The left foot of a shuffling toy stands on a small level carriage, made in two halves, of which this is the rear one. From the ankle's axis, with the leg's middle as zero fore and aft, it must carry a strut with a 5.35 mm bore at the axis and a link with a 4.5 mm bore 7.5 outboard, both 10 deep; the ends of two 2 mm axles 16 below, at 2.25 inboard and 9.75 outboard; and the loose 5 mm wide tab of a spring leaf 11.9 below and 3.75 outboard. The front half takes the strut's pivot in a 5.2 mm seat, from 5.2 to 6.2 ahead of zero, with a 2.3 x 8 screw through it, and the link's in a 4.3 mm hole that also starts 5.2 ahead. The edges of the boot's sole swing about the ankle's axis, as near as 18.9 inboard and 24.7 outboard, and must clear the part. Its wall stands 30 mm behind zero and the front half's 18 ahead, the floor is 20 below, pressing on the toy's head puts 57 N on this foot, and 100,000 are needed a year.

Strut and link need pivots, and the axles need a wall far behind them. One PC/ABS moulding does both: a 2.2 mm cheek with two long pegs reaching forward, all drawn in one direction.

The pegs are 5 and 4.1 mm at their tips, and long enough to pass through strut and link into the front half. The larger one has a pilot hole for a screw, which ties the halves together. Pressing on the head bends them as a beam between the cheeks: 57 × 18 × 30 / 48 = 640 N·mm, about 33 MPa if both share it and 49 if the larger takes it alone. The smaller peg sits too loosely in the front half to be relied on, and in plain ABS, which yields near 40, the larger one would be 9 MPa over. The bores round it leave no room for a thicker peg, so the material is a PC/ABS that yields at 55 or more. That leaves only 6 MPa, and this is still the place to test. Behind the leg the pegs thicken to 6.4 and 5.5 mm, and a bridge and webs tie them to the cheek.

The axles run in 2.2 mm holes with small raised faces. The leaf's slot is 5.4 x 1.6 mm, loose enough for the leaf to flex.

The part in CadQuery (millimetres):

```python
"""Truck rear, in PC/ABS that yields at 55 MPa or more. x runs outboard from midway between the pegs, y backward with the leg's middle at -4, z up from the floor."""

from math import cos, radians, sin, tan
import cadquery as cq

RIB = 1.2
PIN_DRAFT = 0.6
PLAY = 0.2
LEAD = 0.4
PILOT_D = 1.8
BOSS_D = 5.0
WELL_D = 7.4
SPIGOT = 1.0
LEG_Y = -4
LEG_DEPTH = 10
ANKLE_Z, LINK_SPACING = 20, 7.5
LINK_PEG_D = 4.2
ROLLER_D = 8
ROLLER_SPACING = 12
AXLE_BORE = 2.2
AXLE_BOSS = 0.3
TRUCK_Y, CHEEK_T, TRUCK_FOOT_Z = (-22, 26), 2.2, 2  # long enough to stand at 10 degrees, with cells or without
INNER_GUARD = (18.4, -35, -21.5)  # arcs inside the sole's edges: radius about the ankle, and degrees from straight down
OUTER_GUARD = (24, 41.5, 62)
LEAF_T = 0.2
LEAF_TAB = (5, 2.2)
SHAFT_D = 2
KEEPER_Y = LEG_Y - LEG_DEPTH / 2 - PLAY
PIN_LEAN = tan(radians(PIN_DRAFT))


def swung(x, z, angle):
    """A place (x, z) turned about the origin, as the left leg turns when it swings out."""
    return x * cos(radians(angle)) - z * sin(radians(angle)), x * sin(radians(angle)) + z * cos(radians(angle))


def post(x, d, tip, root, lead=0.0):
    """A drafted post or core pin along Y at ankle height: d across at its tip, wider toward its root; lead chamfers the front tip."""
    length = abs(root - tip)
    cone = cq.Solid.makeCone(
        d / 2, d / 2 + length * PIN_LEAN, length, cq.Vector(x, tip, ANKLE_Z), cq.Vector(0, root - tip, 0)
    )
    body = cq.Workplane(obj=cone)
    return body.faces("<Y").edges().chamfer(lead) if lead else body


def pilot(x, mouth, bottom):
    """The cored hole that a tapping screw cuts its thread in."""
    return post(x, PILOT_D - abs(bottom - mouth) * PIN_LEAN, bottom, mouth)


def blade(x, z, wide, high, tip, root):
    """A drafted rib along Y: wide (x) by high (z) at its tip, larger toward its root."""
    grow = 2 * abs(root - tip) * PIN_LEAN
    return (
        cq.Workplane("XZ", origin=(x, tip, z))
        .rect(wide, high)
        .workplane(offset=tip - root)
        .rect(wide + grow, high + grow)
        .loft(ruled=True)
    )


def about_ankle(radius, angle):
    """(x, z) in the left truck of a place round the ankle."""
    x, z = swung(0, -radius, angle)
    return x - LINK_SPACING / 2, z + ANKLE_Z


def truck_cheek(web_tip, flanks):
    """The rear cheek with the axles' bearings, the brake leaf's slot and a web under each ankle post; flanks: its corners, from the inner side round to the outer."""
    y, shoulder = TRUCK_Y[1], LINK_SPACING / 2 + WELL_D / 2 + 0.6
    axle_z = (ROLLER_D + SHAFT_D - AXLE_BORE) / 2
    axles = [(ROLLER_SPACING / 2, axle_z), (-ROLLER_SPACING / 2, axle_z)]
    cheek = (
        cq.Workplane("XZ", origin=(0, y, 0))
        .polyline([(-shoulder, ANKLE_Z + 4.4), *flanks, (shoulder, ANKLE_Z + 4.4)])
        .close()
        .extrude(-CHEEK_T)
        .edges("|Y")
        .edges(">Z")
        .fillet(3.4)
        .pushPoints([(0, ROLLER_D + LEAF_T / 2)])
        .rect(LEAF_TAB[0] + 2 * PLAY, 1.6)
        .cutThruAll()
        .pushPoints(axles)
        .circle((AXLE_BORE + 1.5) / 2)
        .extrude(AXLE_BOSS)
        .pushPoints(axles)
        .circle(AXLE_BORE / 2)
        .cutThruAll()
        .faces("<Y")
        .edges(cq.selectors.RadiusNthSelector(0))
        .chamfer(0.3)
    )
    for x in (LINK_SPACING / 2, -LINK_SPACING / 2):
        cheek = cheek.union(blade(x, ANKLE_Z - 5, RIB, 6.4, web_tip, y))
    return cheek


def make_truck_rear():
    """Cheek of the left roller truck with the ankle pegs; the strut's peg takes the screw."""
    shoulder, outside = LEG_Y + LEG_DEPTH / 2 + PLAY, TRUCK_Y[1] + CHEEK_T
    inner, outer = about_ankle(INNER_GUARD[0], INNER_GUARD[2] - 1), about_ankle(*OUTER_GUARD[:2])
    flanks = [
        (inner[0], ROLLER_D),
        inner,
        (inner[0] + 1.2, TRUCK_FOOT_Z),
        (outer[0], TRUCK_FOOT_Z),
        about_ankle(OUTER_GUARD[0], OUTER_GUARD[1] + 11),
    ]
    strut_x, link_x = -LINK_SPACING / 2, LINK_SPACING / 2
    return (
        truck_cheek(shoulder + 2, flanks)
        .union(blade(0, ANKLE_Z, LINK_SPACING, 2.4, shoulder + PLAY, TRUCK_Y[1]))
        .union(post(strut_x, BOSS_D + 1.4, shoulder, TRUCK_Y[1]))
        .union(post(strut_x, BOSS_D, KEEPER_Y - SPIGOT, shoulder, lead=0.3))
        .cut(pilot(strut_x, KEEPER_Y - SPIGOT, shoulder))
        .cut(post(strut_x, 3.6, shoulder + 2.5, outside))
        .union(post(link_x, LINK_PEG_D + 1.3, shoulder, TRUCK_Y[1]))
        .union(post(link_x, LINK_PEG_D - 0.1, KEEPER_Y - 4, shoulder, lead=LEAD))
        .cut(post(link_x, 2.9, shoulder + 2.5, outside))
    )


result = make_truck_rear()
```
